- Covers the outlet of an air-sampling line on a robot's side. Rain and splashes must stay out, and the air must leave freely.
- Sits on a flat, nearly upright ASA panel, which faces 3 degrees downward.
- The line ends at the centre: 6 mm outside, 4 mm bore, standing 10 mm out of the panel.
- Free area on the panel: a circle of 98 mm about the line.
- Flow: 4 litres a minute.
- Sun, frost and pressure from a washing hose.
- Quantity: 30 a year.

A shut cup with its only opening at the bottom keeps rain off the line and drains itself, but for a few drops: as the panel faces slightly downward, water up to 1 mm deep stays behind the face. It lies well below the line and leaves the slot open, even as ice. I make it 90 mm across and 30 mm deep, which leaves a rim of panel in view and 17 mm of free space in front of the line's end.

The slot underneath is 28 x 8 mm. At 4 litres a minute the air leaves it at 0.3 m/s, so it adds no back pressure worth counting. The line's end lies well above the slot, out of the way of splashes.

Thirty a year don't pay for a mould, so it is printed in ASA, which stands the sun and bonds to the panel. Printed face down, the visible face comes smooth off the bed, and the slot is a notch open at the top of the print that needs no support. The wall is 4 mm, the face 3 mm with a 1.5 mm chamfer.

The model, in CadQuery:

```python
"""Badge. The round cover over the exhaust; the air leaves by the slot underneath.

Its open back lies on the panel at z = 0, with the line at the origin; -Y points down on the robot.
"""

import cadquery as cq

BADGE_D = 90
BADGE_H = 30

badge = (
    cq.Workplane("XY")
    .circle(BADGE_D / 2)
    .extrude(BADGE_H)
    .faces(">Z")
    .edges()
    .chamfer(1.5)
)
cavity = cq.Workplane("XY").circle(BADGE_D / 2 - 4).extrude(BADGE_H - 3)
slot = (
    cq.Workplane("XY")
    .box(28, BADGE_D, 8, centered=(True, False, False))
    .translate((0, -BADGE_D, 0))
)

result = badge.cut(cavity).cut(slot)
```
